The pilot arms each side of an electric test aircraft at its front. One panel per side holds the main switch, a push button and two charging sockets.

1. Datum: the main switch's axis. X is outward, Y up.
2. Two level 6 mm tubes, with axes at Y = ±44 mm, carry the panel. Clamps 67 mm wide grip its upper and lower edges with 3 mm bolts at X = -27, 0 and 27, Y = ±35.5 mm, and are made for a panel 6.4 mm thick.
3. Main switch: round flange of 62 mm in front, body 44 x 31 mm behind with round ends, upright; two M5 bolts 42 mm apart, level.
4. Push button: 12 mm bush, with a 22 mm boot in front.
5. Charging sockets: 8 x 13 mm each, flush with the front.
6. The button goes outboard and the sockets inboard, on both sides of the craft.
7. A hand may push with 50 N. No panel surface near the terminals may conduct.
8. Two a year.

The switch's flange fills the space between the clamps, so the button and sockets have to go beside it. The panel therefore has two ears. The outer one puts the button at X = 46.5 mm, where its boot clears the flange by 4.5 mm. The inner one holds the sockets one above the other at X = -38.5 mm.

The material is 6.4 mm plywood, which insulates and suits the clamps. It is laser-cut with the face grain upright, along the span between the clamps. A 50 N push in the middle of the 71 mm between bolt rows bends it with about 890 N mm, some 5 MPa beside the cut-outs, even without counting the ears.

The main part is 81.8 mm high, so it just fits between the tubes. All holes run straight through, so turning the panel over gives the other side's. The small bolt holes are drilled in a jig.

CAD program (CadQuery, mm):

```python
"""Switch panel. Stands between the front rails: the precharge switch in the outer ear (+x), charging sockets in the inner."""

import cadquery as cq

RAIL_D = 6
LOW_Z, HIGH_Z = 45, 133
LEVEL = (HIGH_Z - LOW_Z) / 2
CLEAR_D = 3.4
THICK_PLY = 6.4
SLOT_PLAY = 0.2
PANEL_W = 67
PANEL_BOLT = 8.5
PANEL_PITCH = 27
PANEL_T = THICK_PLY
ISOLATOR_BOLTS = 42
ISOLATOR_HOLE = 5.5
ISOLATOR_BODY = (44, 31)
BOOT_X, BOOT_D, BUSH_D = 46.5, 22, 12
EAR_X = 46
EAR_H = 38
CHARGE_X = -38.5
CHARGE_PITCH = 17
CHARGE_SOCKET = (8, 13, 14)


def both(size):
    return -size / 2, size / 2


def panel_bolts():
    return [(k * PANEL_PITCH, side * (LEVEL - PANEL_BOLT)) for side in (-1, 1) for k in (-1, 0, 1)]


panel = (
    cq.Workplane("XY")
    .box(PANEL_W, 2 * LEVEL - RAIL_D - SLOT_PLAY, PANEL_T, centered=(True, True, False))
    .edges("|Z")
    .fillet(1)
)
inner_ear = (
    cq.Workplane("XY")
    .box(EAR_X, EAR_H, PANEL_T, centered=(False, True, False))
    .translate((-EAR_X, 0, 0))
    .edges("|Z and <X")
    .fillet(5)
)
outer_ear = (
    cq.Workplane("XY")
    .polyline([(0, -EAR_H / 2), (PANEL_W / 2 + 4, -EAR_H / 2), (BOOT_X + 4, -9), (BOOT_X + 4, 9), (PANEL_W / 2 + 4, EAR_H / 2), (0, EAR_H / 2)])
    .close()
    .extrude(PANEL_T)
)
boot = cq.Workplane("XY").center(BOOT_X, 0).circle(BOOT_D / 2).extrude(PANEL_T)

openings = (
    cq.Workplane("XY")
    .slot2D(*(size + 0.6 for size in ISOLATOR_BODY), angle=90)
    .pushPoints([(BOOT_X, 0)])
    .circle((BUSH_D + 0.4) / 2)
    .pushPoints([(x, 0) for x in both(ISOLATOR_BOLTS)])
    .circle(ISOLATOR_HOLE / 2)
    .pushPoints(panel_bolts())
    .circle(CLEAR_D / 2)
    .pushPoints([(CHARGE_X, y) for y in both(CHARGE_PITCH)])
    .rect(CHARGE_SOCKET[0] + SLOT_PLAY, CHARGE_SOCKET[1] + SLOT_PLAY)
    .extrude(PANEL_T)
)

result = panel.union(inner_ear).union(outer_ear).union(boot).cut(openings)
```
